When a humanoid robot hangs from a gantry by its shoulders, a third line from below keeps its hips from swinging. The line's M6 eye bolt needs a place low on the back of the pelvis.

Datum: the pelvis' centre line, on the outer face of its back wall; z up, mm.
- The wall is 6 thick and ends at z = −55. It has M4 threads at y = ±10, z = −49.
- A bumper on the same wall reaches down to z = −42 and stands out 23. The robot lies on it, so the lug has to stay at least 3 lower.
- The eye bolt points straight down, and its collar must turn freely below the wall.
- Pull: at most the robot's weight, 540 N, downward.

One per robot, 30 a year.

The two threads and the downward bolt suggest a small block, milled from 6061. It is 32 mm wide and 16 mm thick, 7 mm lower than the bumper, and starts 1 mm below it. Its lower end is at z = −72, 17 mm past the wall's edge, so the eye bolt's collar has room to turn.

The M6 thread goes 14 mm up from the lower face, in the middle of the thickness. The pull therefore acts 8 mm off the wall and tips the block's top outward with 540 × 8 = 4,320 N mm. It pivots on the wall's lower edge, 6 mm below the screws, which gives 4,320/(6 × 2) = 360 N in each M4. Friction under their preload holds the 540 N itself.

The heads sit in counterbores 6 mm deep, with 10 mm of metal under them, so nothing sticks out to catch the line.

The part in CadQuery (millimetres):

```python
"""Hoist lug, drawn from the brief's datum but with x across the pelvis, y up and z out of the wall."""

import cadquery as cq

CLEAR = {2: 2.4, 2.5: 2.9, 3: 3.4, 4: 4.5, 5: 5.5, 6: 6.6}
HEAD = {2: 3.8, 2.5: 4.5, 3: 5.5, 4: 7, 5: 8.5, 6: 10}
LUG_SCREWS = [(-10, -49), (10, -49)]
LUG_H = 16


def screw_holes(lug, points, m, above):
    """Clearance holes under the heads' seats, and counterbores above them."""
    return (
        lug.faces(">Z")
        .workplane(origin=(0, 0, 0))
        .pushPoints(points)
        .cboreHole(CLEAR[m], HEAD[m] + 1, above)
    )


def make_hoist_lug():
    lug = (
        cq.Workplane("XY")
        .center(0, (-72 - 43) / 2)
        .rect(32, 72 - 43)
        .extrude(LUG_H)
        .edges("|Z")
        .fillet(3)
    )
    lug = screw_holes(lug, LUG_SCREWS, 4, LUG_H - 10)
    return lug.faces("<Y").workplane(origin=(0, -72, LUG_H / 2)).hole(6, 14)


result = make_hoist_lug()
```
